An air manifold worn on the wrist rests in a soft base and could be pulled out of it when the hose is tugged; something has to hold it down to the glove's cloth. The manifold's body is a tube 64 mm long and 8 mm across, with a plug head 6.4 mm across standing 1 mm out of each end, and tap barrels on both sides leave a lane 15.2 mm wide along its top. From that top, the way down to the wrist's cloth turns by 80° at the thumb's end and 130° at the other. The hose's far plug lets go at about 20 N, and 20,000 sets a year each need one.

A cloth band along the top of the tube holds it down without a hard edge, and can be sewn straight to the glove. It is die-cut from 1.5 mm fabric and set over a form.

The width is 14 mm, which leaves 0.6 mm to the tap barrels at each side. Along the top it runs flat for 62 mm, then turns down round each end with an outside radius of 6 mm. That clears the plug heads.

The legs follow the wrist: 14.5 mm after a turn of 80° on the thumb's side, and 27 mm after 130° on the other. Straight legs would meet the cloth end-on, at about 50°, and nothing would lie flat to be sewn. So each leg turns outward by 45° into a flat foot, and the soft cloth takes up the rest. The foot is 6 mm long, for two rows of stitches 3 mm apart. At 8 mm it would run onto the edge of the glove's palm wrap on the little finger's side.

If one leg took the whole 20 N, its section of 14 x 1.5 mm would see 0.95 N/mm², so the seams matter more than the cloth.

The part in FreeCAD (millimetres):

```python
"""Distributor band.

The origin is at the free end of the foot on the thumb's side, midway across its outer face; x runs along that foot toward the tube, and z points out of the cloth.
So the flat along the tube's top is drawn tilted by 35°.
"""

import FreeCAD as App
import Part
from FreeCAD import Vector

STRAP_CLOTH = 1.5
GALLERY_L = 64
BAND_W, BAND_BEND = 14, 6
BAND_LEGS = [(80, 14.5), (130, 27)]  # angle and length, on the thumb's and on the little finger's side
BAND_FOOT, BAND_FOOT_TURN = 6, 45  # each leg turns outward into a foot, which is sewn flat on the wrist's cloth


def move(part, share=1.0):
    """The move along a share of one flat or curve; a curve with a positive radius bends toward the hand."""
    if isinstance(part, tuple):
        radius, angle = part
        return App.Placement(Vector(0, 0, 0), App.Rotation(Vector(0, 1, 0), angle * share), Vector(0, 0, -radius))
    return App.Placement(Vector(part * share, 0, 0), App.Rotation())


def run_frames(run):
    """Frames at the start of each flat and curve of a run, and at its end."""
    frames = [App.Placement()]
    for part in run:
        frames.append(frames[-1].multiply(move(part)))
    return frames


def face_edges(corner, run):
    """The edges that a corner of the section draws along a run."""
    frames = run_frames(run)
    edges = []
    for at, end, part in zip(frames, frames[1:], run):
        p1, p2 = at.multVec(corner), end.multVec(corner)
        if isinstance(part, tuple):
            middle = at.multiply(move(part, 0.5)).multVec(corner)
            edges.append(Part.Arc(p1, middle, p2).toShape())
        else:
            edges.append(Part.LineSegment(p1, p2).toShape())
    return edges


def swept(width, thickness, run):
    """A strip of this width and thickness, drawn along flats and round curves."""
    outer = Vector(0, -width / 2, 0)
    inner = Vector(0, -width / 2, -thickness)
    end = run_frames(run)[-1]
    start_edge = Part.LineSegment(inner, outer).toShape()
    end_edge = Part.LineSegment(end.multVec(outer), end.multVec(inner)).toShape()
    profile = Part.Wire(face_edges(outer, run) + [end_edge] + face_edges(inner, run)[::-1] + [start_edge])
    return Part.Face(profile).extrude(Vector(0, width, 0))


FOOT_BEND = (-STRAP_CLOTH, -BAND_FOOT_TURN)  # it bends away from the hand
BAND_RUN = [BAND_FOOT, FOOT_BEND, BAND_LEGS[0][1], (BAND_BEND, BAND_LEGS[0][0]), GALLERY_L - 2, (BAND_BEND, BAND_LEGS[1][0]), BAND_LEGS[1][1], FOOT_BEND, BAND_FOOT]

result = swept(BAND_W, STRAP_CLOTH, BAND_RUN)
Part.show(result)
```
